Each track beam of a slope mower needs an inner upright side that holds the inboard ends of three wheel axles. Measured from the beam's middle on the idlers' axis line (x along, z up), M10 idler bolts in 17.6 mm centring rings slide at z 0, from x -289 to -259 and from 278 to 318, and the road wheel's M10 bolt sits at x 0, z -13. A 616 mm roof rests on top with its underside at z 31.6, a foot joins the inboard face at z 18.7 to 25 between x 240 and 335, and tensioner lugs 44 mm high join it at x ±210. On the inboard face each idler bolt also carries a tension block, 34 mm high and centred on z 0, that slides with it. The track's guide lugs pass at z -45. It works in mud and takes 750 N upward at the road wheel; we need 1,000 a year.

The job is a flat wall with three bolt positions, so I laser-cut it from 3.42 mm S355 and weld it under the roof. At the road wheel the bolt bears with 750 / (10 x 3.42) = 22 MPa.

It is 694 mm long with round ends, and 64 mm high before its top is trimmed flat to meet the roof at z 31.6. The lower edge at z -32 leaves 13 mm above the guide lugs.

Two slots, 92 x 18 mm at x ±286, guide the rings with 0.2 mm clearance a side. The two idlers travel differently, but this one slot length covers both, with at least 5 mm spare at the ends. That makes the piece symmetrical end to end, so it can be welded in with either end forward. Upside down it still fits, because the trim takes only 0.4 mm, and the road wheel's hole would then sit about 26 mm too high; a pin in the welding jig at z -13 prevents that. The slot's upper edge at z 9 leaves nearly 10 mm of face below the foot, but the rear tension block slides there up to z 17, which leaves the foot's weld only 1.7 mm. An ordinary fillet would jam the block, so the foot's lower edge must get a 4 mm bevel, and its weld must be ground flush before the idler goes in. The road wheel's hole is 10.3 mm.

The model, in build123d:

```python
"""Beam cheek."""

from build123d import *

CUT = Mode.SUBTRACT
FRAME_T = 3.42
BAND_T = 12
TREAD_H = 11
IDLER_R = 77
ROAD_R = 64
AXLE_Z, ROAD_Z = BAND_T + TREAD_H + IDLER_R, BAND_T + TREAD_H + ROAD_R
BEAM_TOP = 35
BEAM_L = 694
BEAM_H = 64
BEAM_TOP_L = 616
AXLE_SLOT_X = 286
AXLE_SLOT_L = 92
AXLE_SLOT_W = 18


def beam_side(top):
    """A beam's upright face with its round ends, cut down to `top` where the beam's roof lies."""
    with BuildSketch() as side:
        SlotOverall(BEAM_L, BEAM_H)
        with Locations((0, top)):
            Rectangle(BEAM_TOP_L + 2 * FRAME_T, 20, align=(Align.CENTER, Align.MIN), mode=CUT)
        with GridLocations(2 * AXLE_SLOT_X, 0, 2, 1):
            SlotOverall(AXLE_SLOT_L, AXLE_SLOT_W, mode=CUT)
        with Locations((0, ROAD_Z - AXLE_Z)):
            Circle(10.3 / 2, mode=CUT)
    return side.sketch


with BuildPart() as cheek:
    extrude(Plane.XZ * beam_side(BEAM_TOP - FRAME_T), FRAME_T / 2, both=True)

result = cheek.part
```
